- Keeps hose jets and rain out of the joint between the two halves of a mower's electronics case.
- The joint is level and follows an eight-sided outline, 236 × 511 mm, with 14 mm corner radii; about 1.4 m round.
- Lower half: a groove 5 mm deep, 4.4 mm wide at its mouth and 4.2 mm at its floor. It runs from 0.2 mm inside the outline to 4.2 mm outside.
- Upper half: a tongue 2.4 mm wide, in the groove's middle, reaching 2 mm down when closed.
- Fourteen screws close the case, up to 125 mm apart. Their plastic ears should carry no more than about 200 N each.
- Fitted by hand; the case is opened for repair and closed again.
- Outdoors for years, frost to summer sun.
- One a mower, 30,000 a year.

The screws are far apart and their ears are plastic, so the seal must be soft. I choose silicone of 30 Shore A, which stays soft in frost. It is moulded as an endless ring, since a cut cord would have a joint to leak.

The closed tongue leaves 3 mm above the groove's floor. A section 4 mm high is squeezed by a quarter, enough to follow a cover that bows a little between screws.

Rubber doesn't shrink in volume, so it needs somewhere to go. The section is 3.5 mm wide, with about 0.4 mm free on each side. Its 14 mm² fills some 83 % of the 16.8 mm² left round the tongue.

I estimate 1.4 N/mm of closing force. The screw with the longest share carries about 114 mm, so 1.4 × 114 = 160 N. That is still to be tested.

The model, in CadQuery:

```python
"""Perimeter seal."""

import cadquery as cq

PLAN = [(68, -385), (118, -342), (118, 92), (84, 126)]
PLAN_RADIUS = 14
SPLIT_Z = 140
GROOVE = (-4.2, 0.2)
GROOVE_DEPTH = 5


def mirrored(half):
    """A whole outline from the corners of its left half."""
    return [*half, *((-x, y) for x, y in reversed(half))]


def prism(wire, height, inset):
    """The outline, moved inward by inset, raised by height."""
    return cq.Workplane("XY").newObject([wire]).toPending().offset2D(-inset).extrude(height)


floor = SPLIT_Z - GROOVE_DEPTH
plan = cq.Wire.makePolygon([cq.Vector(x, y, 0) for x, y in mirrored(PLAN)], close=True)
plan = plan.fillet2D(PLAN_RADIUS, plan.Vertices())

result = (
    prism(plan, 4, GROOVE[0] + 0.45)
    .cut(prism(plan, 4, GROOVE[1] - 0.45))
    .translate((0, 0, floor))
)
```
